A battery hatch on an outdoor washing robot is held shut by a spring plunger in its side wall. This part, on the deck, is what the plunger's pin catches.

Requirements, with heights from the deck's top:
- Pin: 5 mm across, horizontal, 10 mm up. It stands 7 mm inside the hatch's wall and draws back 8 mm.
- It enters only once the hatch has been pressed down on a foam seal, squeezed from 6 to 4 mm, and then holds against that seal.
- The hatch's underside is 18 mm up.
- Deck: 2 mm painted aluminium sheet, reachable from below. Rain must not get through it.
- 200 a year.

All this needs is a solid lump with a hole at the right height, so I saw 26 mm off a 16 mm square 6061 bar. At 16 mm high it stays 2 mm under the closed hatch.

The pin's hole is 5.3 mm, drilled straight through, 10 mm above the deck. The 0.3 mm of play lets the pin find it by feel while a hand presses on the hatch.

Two M4 screws come up from below the deck. Their threads are blind, 9.5 mm deep, so no screw hole opens to the rain on top, and sealing washers can go under the heads. They sit 7.5 mm to each side of the pin, which leaves almost 3 mm of metal between thread and pin hole. Two screws also stop the block from turning. Anodising is enough for the weather.

The part in FreeCAD (millimetres):

```python
"""Latch block. Takes the latch's pin once the hatch is pressed down on its gasket."""

import FreeCAD as App
import Part
from FreeCAD import Vector

PITCH = {3: 0.5, 4: 0.7, 5: 0.8, 6: 1, 8: 1.25, 10: 1.5, 12: 1.75}  # metric coarse threads
HINGE_H = 10
LATCH_PIN = 5
BLOCK_L, BLOCK_W, BLOCK_H, BLOCK_SCREW = 26, 16, 16, 7.5


def tapped(d, depth, places):
    """Blind threads up from the places, drilled three pitches deeper."""
    pitch = PITCH[d]
    tools = []
    for place in places:
        tools.append(Part.makeCylinder(d / 2, depth, place))
        tools.append(Part.makeCylinder(round(d - pitch, 1) / 2, depth + 3 * pitch, place))
    return tools


hole = LATCH_PIN + 0.3

block = Part.makeBox(BLOCK_L, BLOCK_W, BLOCK_H, Vector(-BLOCK_L / 2, -BLOCK_W / 2, 0))
block = block.cut(Part.makeCylinder(hole / 2, 2 * BLOCK_W, Vector(0, -BLOCK_W, HINGE_H), Vector(0, 1, 0)))
for tool in tapped(4, 9.5, [Vector(x, 0, 0) for x in (-BLOCK_SCREW, BLOCK_SCREW)]):
    block = block.cut(tool)

result = block
Part.show(result)
```
